Design the piece that a robot's battery slides onto. The datum is the battery's centre in plan, with z = 0 on the steel base plate and +y to the rear.

The battery is 160 mm wide, 236 long and 115 high, weighs 7.3 kg and enters from the rear. Van braking pushes it forward with 72 N. A hold-down strap stands on your part on both sides. Its M5 screws pass through into the base plate at x = ±96, y = 26 and 62. Behind the battery a removable retainer bolts on with M4 screws from the rear, at x = ±91, z = 14. Its front face lies at y = 118.5.

Screw ends may stand up from the base plate at (±90, 87). The plate is cut away beyond x = ±83 between y = -56 and 0, and suspension parts move beyond x = ±108. We build 1,000 a year.

The part must stop the battery at the front, leave the rear open and offer threads that face backward. One piece of 2 mm galvanised sheet does all three, laser cut and bent, with no tool of its own.

A 22 mm lip stands 0.5 mm ahead of the battery. Even if the 72 N acted at its top, 72 × 22 mm over 107 mm³ would give only 15 MPa.

The floor is 160 mm wide at the front, clear of the cut-outs. From y = 14 it widens to 208 mm, so the strap has something to stand on. The strap's own screws also hold the tray, which needs no others.

At the rear, two ears fold up beside the battery's path, starting 2 mm outside it. Their 5.4 mm holes take pressed-in M4 nuts for the retainer. Two 7 mm holes clear the screw ends. A 100 × 170 mm window takes weight out of the floor.

The model, in CadQuery:

```python
"""Battery tray. Two ears beside the battery take the retainer's screws, which come from the rear."""

import cadquery as cq

CLEAR = {3: 3.4, 4: 4.5, 5: 5.5, 6: 6.6}
SHEET_T, BEND_R = 2, 2
BASE_Z = 74
BASE_T = 5
BASE_TOP = BASE_Z + BASE_T
CASTER_X = 110
CASTER_Y = 135
CASTER_BOLTS = 40
BATTERY_W = 160
BATTERY_L = 236
BATTERY_Y = 28
STRAP_W = 60
STRAP_Y = 72
STRAP_SCREW_X = 96
STRAP_SCREW_Y = 18
STRAP_END_X = 104
CLINCH_NUT_HOLE = 5.4


def pair(x, y):
    return [(x, y), (-x, y)]


def four(x, y, cx=0, cy=0):
    return [(cx + i * x, cy + j * y) for j in (-1, 1) for i in (1, -1)]


RETAINER_SCREWS = pair(91, 93 - BASE_TOP)

TRAY_HALF, TRAY_LIP, TRAY_WINDOW = BATTERY_L / 2 + 0.5 + SHEET_T / 2, 22, (100, 170)
TRAY_END, TRAY_EAR_X, TRAY_EAR_Y = BATTERY_L / 2 - 8, BATTERY_W / 2 + 2, TRAY_HALF - SHEET_T
RELIEF_D, TRAY_RELIEFS = 7, pair(CASTER_X - CASTER_BOLTS / 2, CASTER_Y - CASTER_BOLTS / 2 - BATTERY_Y)  # over screw tips
WING_START = STRAP_Y - BATTERY_Y - STRAP_W / 2


def bent(floor_end, wall_y, start, end):
    """A strip of sheet from one x to another: a floor from floor_end, bent up into a wall with its middle at wall_y."""
    s = 1 if wall_y > floor_end else -1
    outer, inner = wall_y + s * SHEET_T / 2, wall_y - s * SHEET_T / 2
    return (
        cq.Workplane("YZ", origin=(start, 0, 0))
        .moveTo(floor_end, 0)
        .lineTo(outer - s * (BEND_R + SHEET_T), 0)
        .tangentArcPoint((outer, BEND_R + SHEET_T), relative=False)
        .lineTo(outer, TRAY_LIP)
        .lineTo(inner, TRAY_LIP)
        .lineTo(inner, SHEET_T + BEND_R)
        .tangentArcPoint((inner - s * BEND_R, SHEET_T), relative=False)
        .lineTo(floor_end, SHEET_T)
        .close()
        .extrude(end - start)
    )


tray = bent(TRAY_END, -TRAY_HALF, -BATTERY_W / 2, BATTERY_W / 2)

wings = (
    cq.Workplane("XY")
    .center(0, (WING_START + TRAY_END) / 2)
    .rect(2 * STRAP_END_X, TRAY_END - WING_START)
    .extrude(SHEET_T)
    .edges("|Z and <Y")
    .fillet(4)
)
strap_holes = (
    cq.Workplane("XY")
    .pushPoints(four(STRAP_SCREW_X, STRAP_SCREW_Y, 0, STRAP_Y - BATTERY_Y))
    .circle(CLEAR[5] / 2)
    .extrude(SHEET_T)
)
tray = tray.union(wings.cut(strap_holes))

for start, end in ((TRAY_EAR_X, STRAP_END_X), (-STRAP_END_X, -TRAY_EAR_X)):
    tray = tray.union(bent(TRAY_END, TRAY_EAR_Y, start, end))

ear_holes = (
    cq.Workplane("XZ", origin=(0, TRAY_EAR_Y, 0))
    .pushPoints(RETAINER_SCREWS)
    .circle(CLINCH_NUT_HOLE / 2)
    .extrude(SHEET_T, both=True)
)
window = cq.Workplane("XY").rect(*TRAY_WINDOW).extrude(SHEET_T).edges("|Z").fillet(10)
reliefs = cq.Workplane("XY").pushPoints(TRAY_RELIEFS).circle(RELIEF_D / 2).extrude(SHEET_T)

result = tray.cut(ear_holes).cut(window).cut(reliefs)
```
